When a robot's arm overruns its range, a steel horn on the arm swings into a fixed iron lug. Something must lie between them, one at each end of travel: 3,000 a year.

The horn is 20 mm thick and meets the lug between 100 and 140 mm from the arm's axis. The lug's face runs from radius 99 to 141 mm and is 23 mm wide along the axis. I can set the lug back up to 45 mm behind the point of first contact; tell me how much you need.

An overrun at full speed brings 65 J. The lug should see no more than 20 kN. The drive may also stall against the stop, with 772 N m. Expect oil mist, dust and the odd spark.

Energy has to go into travel. Over 10 mm, 65 J means a mean force of 6.5 kN; as the pad stiffens, I estimate 15 kN at the end, still under the 20 kN limit. That is to be tested.

Polyurethane of about 90 Shore A suits this. At 30 mm thick, the 10 mm of travel squeezes it by a third, so the lug goes 30 mm back.

The block is 40 mm long, to use the horn's full contact, and 22 mm wide, so the 20 mm horn lands wholly on it. In a stall the horn presses with 772 / 0.12 = 6.4 kN over 40 × 20 mm, or 8 MPa.

A plain block needs no mould: it is sawn from bar and glued to the lug. Holes or screws would only give it a place to tear.

The model, in OpenSCAD:

```openscad
// Stop pad.

$fn = 96;

STOP_IN = 100;
STOP_OUT = 140;
STOP_PAD_T = 30;
STOP_PAD_W = 22;

translate([STOP_IN, -STOP_PAD_W / 2, 0])
    cube([STOP_OUT - STOP_IN, STOP_PAD_W, STOP_PAD_T]);
```
